- Purpose: make the sliding electrical contact between a 4.0 mm pin and the socket round it.
- Datum: z = 0 at the step in the socket's bore; the pin enters from +z.
- The socket's bore is 4.7 mm, from z = 0 to 11.4. Behind the step, and at the rolled rim in front, it is 4.2 mm. The rim is rolled in only once the band is in place.
- The pin's tip stops at z = 0.9.
- Current: 30 A; the whole contact may have 0.5 milliohm at most.
- Sliding force on the pin: 15 N at most.
- It must keep its force for years at -40 to +85 °C.
- 500,000 a year.

Many light springs share the current without a hard push, and they must not relax with heat. The band is stamped from 0.2 mm beryllium copper, folded into a 12-sided sleeve and tinned.

A hoop 2.5 mm long goes in first and stands on the step. Its seam has a 0.4 mm gap, so it can close by the 0.03 mm in radius that the bore asks, which takes about 0.2 mm of the gap, and grip there. Eleven leaves, 0.9 mm wide, leave the other sides. Each bows inward, and its tip rests on the bore, so it bends as a beam held at both ends.

The pin lifts each crest by about 0.2 mm, for an estimated 2.5 N. At a friction of 0.3 the leaves drag with 11 x 2.5 x 0.3 = 8 N. The contact resistance must be measured.

The crests lie about 7.4 mm from the step, so the pin's tip passes them by 6.5 mm. The band is 11.1 mm long and fits behind the rim.

The part in FreeCAD (millimetres):

```python
"""Spring band."""

import math

import FreeCAD as App
import Part
from FreeCAD import Vector

BAND = dict(count=12, t=0.2, r=0.4, apothem=2.12, seam=0.4, length=2.5)
LEAF_W, LEAF, LEAF_SIDES = 0.9, [(3.5, 4.8), (-8.4, 3.7)], range(-5, 6)
TONGUE_RADIUS = 1.5  # the leaves bend along the grain, at this many corner radii


def direction(angle):
    """Unit vector in the XZ plane, at an angle in degrees from +x toward +z."""
    a = math.radians(angle)
    return Vector(math.cos(a), 0, math.sin(a))


def bent_strip(start, way, bends, t, r):
    """Side view of a strip that leaves start along way (+1 or -1 in z); bends are (degrees toward -x, straight after)."""
    at, heading = Vector(start[0], 0, start[1]), 90 * way
    middle = [(at, heading)]  # start, then middle of arc, end of arc and end of straight for each bend
    for angle, run in bends:
        turn = way * angle
        radius = math.copysign(r + t / 2, turn)
        center = at + direction(heading + 90) * radius
        for h in (heading + turn / 2, heading + turn):
            middle.append((center - direction(h + 90) * radius, h))
        heading += turn
        at = middle[-1][0] + direction(heading) * run
        middle.append((at, heading))

    left, right = [[p + direction(h + 90) * d for p, h in middle] for d in (t / 2, -t / 2)]
    sides = []
    for points in (left, right):
        edges = []
        for i in range(0, len(points) - 1, 3):
            edges.append(Part.Arc(*points[i:i + 3]).toShape())
            edges.append(Part.makeLine(points[i + 2], points[i + 3]))
        sides.append(edges)
    end, foot = Part.makeLine(left[-1], right[-1]), Part.makeLine(right[0], left[0])
    return Part.Face(Part.Wire(sides[0] + [end] + sides[1][::-1] + [foot]))


def rounded_prism(count, apothem, corner, length):
    """A regular prism from z = 0 with rounded upright edges and a side toward +Y."""
    radius = apothem / math.cos(math.pi / count)
    angles = [(2 * k + 1) * math.pi / count for k in range(count)]
    points = [Vector(radius * math.cos(a), radius * math.sin(a), 0) for a in angles]
    prism = Part.Face(Part.makePolygon(points + points[:1])).extrude(Vector(0, 0, length))
    return prism.makeFillet(corner, [e for e in prism.Edges if e.BoundBox.ZLength > length / 2])


def sleeve(count, t, r, apothem, seam, length):
    """A many-sided sleeve from z = 0, with its seam in the middle of the side toward +Y."""
    outside = rounded_prism(count, apothem + t, r + t, length)
    inside = rounded_prism(count, apothem, r, length)
    gap = Part.makeBox(seam, 2 * apothem, length, Vector(-seam / 2, 0, 0))
    return outside.cut(inside).cut(gap)


def on_sides(shape, sides, count, **_):
    return [shape.rotated(Vector(0, 0, 0), Vector(0, 0, 1), 360 * k / count - 90) for k in sides]


def tongue(z, way, bends, width, t, r, apothem, **_):
    """A leaf that leaves the sleeve's wall at z."""
    side = bent_strip((apothem + t / 2, z), way, bends, t, TONGUE_RADIUS * r)
    return side.translated(Vector(0, -width / 2, 0)).extrude(Vector(0, width, 0))


leaf = tongue(BAND["length"], 1, LEAF, LEAF_W, **BAND)
part = sleeve(**BAND).fuse(on_sides(leaf, LEAF_SIDES, **BAND))

result = part.removeSplitter()
Part.show(result)
```
